This washer sits under the one screw that holds a pallet truck's drive wheel on its axle.

- The wheel hub has a tapered bore. The screw draws the hub on to the axle's cone, and friction there carries the drive torque.
- The hub's end face is 56 mm across. Its bore opens at 27.7 mm with the chamfer, and a keyway 8 mm wide reaches 17.6 mm from the centre.
- The axle ends 3 mm inside that face, so nothing supports the washer's middle.
- The screw is an M12 cap screw with an 18 mm head, tightened to between 37 and 43 kN.
- The preload must last. The wheel comes off only when its tyre is worn.
- Floor dirt can reach it.
- 300 a year.

With nothing behind its middle, this washer is a small bridge. The screw's head presses at a radius of about 8 mm and the hub carries at about 14. Across a diameter that bends it with 43,000 / π x 6 = 82 N m.

At 12 mm thick the section is 30.5 x 12² / 6 = 732 mm³, and the stress about 110 MPa. Half the thickness would give four times that, 450 MPa, and the washer would dish and lose the preload.

The outside is 44 mm. That covers the keyway's corners, 18 mm out, and stays within the hub's face. The bore is 13.5 mm, the normal clearance for M12.

Under the head the pressure reaches about 390 MPa, so the material is C45 rather than mild steel. It is turned and parted from bar, with a 1 mm chamfer on the outer edge, and zinc plated.

The model, in CadQuery:

```python
"""Wheel washer. With the wheel steered across the truck, its screw is reached from the front, under the edge of the truck's body, and the wheel comes off between the side plates of the frame."""

import cadquery as cq

CLEAR = {3: 3.4, 4: 4.5, 5: 5.5, 6: 6.6, 8: 9, 10: 11, 12: 13.5}  # ISO 273 clearance holes
WASHER_D = 44
WASHER_T = 12


result = (
    cq.Workplane("XY")
    .circle(WASHER_D / 2)
    .extrude(WASHER_T)
    .faces(">Z")
    .edges()
    .chamfer(1)
    .faces(">Z")
    .workplane()
    .hole(CLEAR[12])
)
```
